The seat holds a robot's shoulder reducer in its base and takes the end-stop blow. Datum: its underside, z = 0, on the vertical axis.

- Base: bore Ø112, with a ledge below, open inside Ø87. Six M5 screws come up on Ø98 from 30°, 10 mm into the seat. A hardened 8 mm dowel at radius 50, angle 0°, stands up 10 mm.
- Reducer: face at z = 18, spigot Ø85, sixteen M4 threads on Ø77 from 11.25°, sealed by a 66 × 1.5 O-ring.
- From below: a Ø64 motor spigot, and a Ø62.8 rotor that must pass. Four M4 screws on Ø75 from 22.5° reach up 11 mm.
- A stop dog sweeps radius 45 to 55 from z = 11.5 up; screw heads beside it sweep down to z = 23.5. It must be stopped at ±16° from the dowel, less a 5 mm pad each side, with 2.7 kN.

Grease inside. 600 a year.

The seat must centre two bores on one axis and stop a heavy arm. I turn it from 6061-T6, so that the Ø64 and Ø85 bores share a setting, then mill the stop and drill.

The flange is 11 mm thick, enough for the M5 threads. Above it a lip rises to z = 23 round the reducer's spigot. It is only 1.8 mm thick, because the dog passes at radius 45; that leaves 0.7 mm.

The stop is a solid sector, left standing out to the full diameter, with radial flanks at ±16° on which the pads lie flat. Its top stays 0.5 mm under the passing screw heads. The dowel sits right beneath it, so the blow goes straight down into the base: 2,700 / (8 × 10) = 34 MPa on the hole.

The sixteen M4 heads are sunk 6.5 mm, which leaves 11.5 mm under them. The motor's four blind threads lie between them.

The part in build123d (millimetres):

```python
"""Reducer seat."""

import math
from collections import namedtuple
from build123d import *

PITCH = {3: 0.5, 4: 0.7, 5: 0.8, 6: 1, 12: 1.75}
CLEAR = {3: 3.4, 4: 4.5, 5: 5.5, 6: 6.6}
SLIM_COUNTERBORE = 7.5  # M4
PRESS = 0.02
LEAD_IN = 0.5
GROOVE_WIDTH = 2
GROOVE_DEPTH = 1.15
Gear = namedtuple("Gear", "ring spline cup length step recess ring_circle ring_start spline_circle screw spline_seal ring_seal")
GEAR_25 = Gear(110, 85, 64, 34, 12, 86, 102, 15, 77, 4, 66, 89)
BASE_R = 62
SEAT_D, SEAT_Z, SEAT_T, SEAT_CIRCLE, SEAT_LIP = 112, 120, 11, 98, 88.6
SEAT_FIT, SEAT_BORE, SEAT_SUNK, SEAT_THREAD = SEAT_D - 0.1, GEAR_25.cup, 6.5, 12.5  # the bore passes the wave generator
FLANGE_CIRCLE = 75
ARM_Z = 172
J1_GEAR_Z = ARM_Z - GEAR_25.length
PIN_D = 8
PIN_DEPTH = 11
PIN_HOLE = PIN_D - PRESS
STOP_FLANK = 16
STOP_H = 12
STOP_CORNER = 2
SEAT_DOWEL_R = 50
UP = (Align.CENTER, Align.CENTER, Align.MIN)
CENTRE = [(0, 0)]


def polar(r, angle, centre=(0, 0)):
    return centre[0] + r * math.cos(math.radians(angle)), centre[1] + r * math.sin(math.radians(angle))


def bolt_circle(d, count, start=0, centre=(0, 0)):
    return [polar(d / 2, start + 360 * k / count, centre) for k in range(count)]


def rod(d, z0, z1, at=CENTRE, mode=Mode.ADD):
    with Locations(*[(x, y, min(z0, z1)) for x, y in at]):
        Cylinder(d / 2, abs(z1 - z0), align=UP, mode=mode)


def hole(d, z0, z1, at=CENTRE):
    rod(d, z0, z1, at, Mode.SUBTRACT)


def tapped(size, z, depth, at):
    """Blind threads from the face at z, drilled three pitches deeper; a negative depth goes down."""
    hole(size, z, z + depth, at)
    hole(size - PITCH[size], z, z + depth + math.copysign(3 * PITCH[size], depth), at)


def lead_in(d, z, way, at=CENTRE):
    """Chamfers the mouth of a bore that runs from z up (1) or down (-1)."""
    with Locations(*[Pos(x, y, z) * Rot(90 - 90 * way, 0, 0) for x, y in at]):
        Cone(d / 2 + LEAD_IN, d / 2, LEAD_IN, align=UP, mode=Mode.SUBTRACT)


def annulus(inner, outer, z0, z1, centre=(0, 0), mode=Mode.SUBTRACT):
    with BuildSketch(Plane.XY.offset(min(z0, z1))) as ring:
        with Locations(centre):
            Circle(outer / 2)
            Circle(inner / 2, mode=Mode.SUBTRACT)
    extrude(ring.sketch, abs(z1 - z0), mode=mode)


def seal_groove(bore, z, way, centre=(0, 0)):
    annulus(bore - 0.2, bore - 0.2 + 2 * GROOVE_WIDTH, z, z + way * GROOVE_DEPTH, centre)


def spline_screws(gear, centre=(0, 0)):
    return bolt_circle(gear.spline_circle, 16, 11.25, centre)


J1_SPLINE_SCREWS = spline_screws(GEAR_25)
SEAT_SCREWS = bolt_circle(SEAT_CIRCLE, 6, 30)
SEAT_DOWEL = [(SEAT_DOWEL_R, 0)]
FLANGE_SCREWS = bolt_circle(FLANGE_CIRCLE, 4, 22.5)
SEAT_H, SEAT_TOP = J1_GEAR_Z - SEAT_Z, SEAT_T + STOP_H


def lip_outline(grow=0, corner=STOP_CORNER):
    """The lip round the reducer, with the stop block."""
    with BuildSketch() as lip:
        Circle(SEAT_LIP / 2 + grow)
        apex = (-grow / math.sin(math.radians(STOP_FLANK)), 0)
        Polygon(apex, *[polar(BASE_R, side * STOP_FLANK, apex) for side in (-1, 1)], align=None)
        fillet([v for v in lip.vertices() if v.X < SEAT_D / 2 and abs(v.Y) > 1], corner)
    return lip.sketch


with BuildPart() as seat:
    extrude(lip_outline(), SEAT_TOP)
    rod(SEAT_FIT, 0, SEAT_TOP, mode=Mode.INTERSECT)
    rod(SEAT_FIT, 0, SEAT_T)
    chamfer(seat.edges().group_by(Axis.Z)[0], LEAD_IN)
    hole(GEAR_25.spline, SEAT_H, SEAT_TOP)
    lead_in(GEAR_25.spline, SEAT_TOP, -1)
    hole(SEAT_BORE, 0, SEAT_H)
    lead_in(SEAT_BORE, 0, 1)
    seal_groove(GEAR_25.spline_seal, SEAT_H, -1)
    hole(CLEAR[4], 0, SEAT_H, J1_SPLINE_SCREWS)
    hole(SLIM_COUNTERBORE, 0, SEAT_SUNK, J1_SPLINE_SCREWS)
    tapped(4, 0, SEAT_THREAD, FLANGE_SCREWS)
    hole(5, 0, SEAT_T, SEAT_SCREWS)
    hole(PIN_HOLE, 0, PIN_DEPTH, SEAT_DOWEL)

result = seat.part
```
